- Carries the load from the folding side of rimless eyeglasses round the lens edge to the lens front. Left and right are mirrored: 40,000 a year in all.
- Datum: middle of the two fixing holes on the lens front; x outward along the lens, y rearward.
- Fixing pins: 0.9 mm diameter with a 0.4 mm foot, at x = ±1.25, pointing rearward. The lens ends at x = 3.8.
- Side: a strip 3.5 mm high and 0.8 mm thick. Its outer face starts at x = 12.7, y = 10.1 and runs back at 70 degrees to x. It butts on this part as its open stop.
- Hinge: its foot lies on this part's inner face, 2.5 to 5 mm ahead of that seam.
- Load: 55 N mm at the fixing, all day, spreading the side outward.
- The optician bends it to fit. Sweat; no nickel; plain front.

One strip of grade 2 titanium does the job, 3.5 mm high to match the side and 1 mm thick. That makes it 1.95 times as stiff as the 0.8 mm side for the same height, so the side flexes first. At 55 N mm the plain strip sees 94 MPa, and about 120 MPa at a pin seat counted as empty, against a yield of 275 MPa.

It is blanked and bent once by 70 degrees, with a 2.5 mm inside radius that is gentle on the metal. The seam end is ground, because it is the side's stop.

The inner end reaches 2.7 mm past the datum. The load tips the strip about that end, 3.95 mm from the outer pin, which is pulled with at most 55/3.95 = 14 N.

The pins are welded into blind seats 0.4 mm deep, so the front stays plain. Everything is symmetrical about mid-height, so the same piece turned over fits the other side.

The model, in CadQuery:

```python
"""End piece."""

from math import cos, radians, sin, tan
import cadquery as cq

HOLE_PITCH = 2.5
PIN_D = 0.9
SEAT_PLAY = 0.05
SEAT_BEVEL = 0.15
PIN_SEAT = 0.4
CORNER_R = 0.5
STRIP_H, STRIP_T = 3.5, 1
END_IN, END_OUT, END_BACK = 2.7, 8.3, 11.5  # from the datum, midway between the pins, to the inner end and to the corner; from there to the seam
END_ANGLE, END_R = 70, 3


def end_profile():
    """The strip, seen from above: along the lens, then back to the seam."""
    setback = END_R * tan(radians(END_ANGLE / 2))  # from the corner to either end of the bend
    leg = END_BACK - setback
    across, back = sin(radians(END_ANGLE)), 1 - cos(radians(END_ANGLE))
    outer, inner = END_R + STRIP_T / 2, END_R - STRIP_T / 2
    return (
        cq.Workplane("XY", origin=(0, 0, -STRIP_H / 2))
        .moveTo(-END_IN, -STRIP_T)
        .lineTo(END_OUT - setback, -STRIP_T)
        .tangentArcPoint((outer * across, outer * back))
        .polarLine(leg, END_ANGLE)
        .polarLine(STRIP_T, END_ANGLE + 90)
        .polarLine(leg, END_ANGLE + 180)
        .tangentArcPoint((-inner * across, -inner * back))
        .lineTo(-END_IN, 0)
        .close()
    )


piece = end_profile().extrude(STRIP_H)
piece = piece.faces("<X").edges("|Y").fillet(CORNER_R)

diameter = PIN_D + SEAT_PLAY
piece = (
    piece.copyWorkplane(cq.Workplane("ZX"))
    .pushPoints([(0, -HOLE_PITCH / 2), (0, HOLE_PITCH / 2)])
    .cskHole(diameter, diameter + 2 * SEAT_BEVEL, 90, depth=PIN_SEAT)
)

result = piece
```
